- A small upright that grips a straight 0.8 mm spring wire, level, 11 mm above its foot.
- Heights run from the foot, which stands on a flat plastic plate.
- From below, an M3 screw comes 5.2 mm into it.
- From above, an M3 thumb screw presses on the wire. Its tip is a plain peg, 2 mm across and 1.6 mm long.
- The wire is changed by hand, pushed through from the side.
- Load: finger-tight clamping.
- Height up to 20 mm, width up to 10 mm. One a year.

Two screws and a wire meet on one axis, so the heights decide this piece. The lower thread is 6.5 mm deep for 5.2 mm of screw. The upper one runs 5 mm down from the top, at 17 mm, and stops at 12 mm. Between them the bore stays at 2.5 mm.

The wire crosses in that plain part, at 11 mm, through a 1 mm hole. The threads never cut into the hole, so a wire end doesn't catch on them as it is pushed through. The thumb screw's 2 mm peg passes the 2.5 mm bore and presses the wire down.

I turn it from 8 mm brass, which taps cleanly and leaves 2.5 mm of wall around the threads. The wire hole is drilled in a V-block, so that it meets the axis. The top edge is chamfered 0.5 mm for the fingers.

CAD program (build123d, mm):

```python
"""Clamp post. Stands on z = 0 and is tapped M3 from both ends; the wire crosses between the two threads."""

from build123d import *

LEAD_IN = 0.5  # chamfer on the outer top edge
POST_D = 8
POST_H = 17
POST_CORE_D, POST_TOP_TAP_L, POST_FOOT_TAP_L = 2.5, 5, 6.5
WIRE_HOLE_D = 1
WIRE_Z = 11
THUMB_THREAD_D = 3


def half_section(*points):
    """The face that a turned piece is revolved from, through (radius, z) points."""
    with BuildSketch(Plane.XZ) as section:
        Polygon(*points, align=None)
    return section.sketch


def radial(angle, z):
    """A frame on the piece's axis whose z points outward."""
    return Pos(0, 0, z) * Rot(0, 0, angle) * Rot(0, 90, 0)


outside, thread, core, upper = POST_D / 2, THUMB_THREAD_D / 2, POST_CORE_D / 2, POST_H - POST_TOP_TAP_L
with BuildPart() as post:
    revolve(half_section((thread, 0), (outside, 0), (outside, POST_H - LEAD_IN), (outside - LEAD_IN, POST_H), (thread, POST_H),
                         (thread, upper), (core, upper), (core, POST_FOOT_TAP_L), (thread, POST_FOOT_TAP_L)), Axis.Z)
    with Locations(radial(0, WIRE_Z)):
        Hole(WIRE_HOLE_D / 2)

result = post.part
```
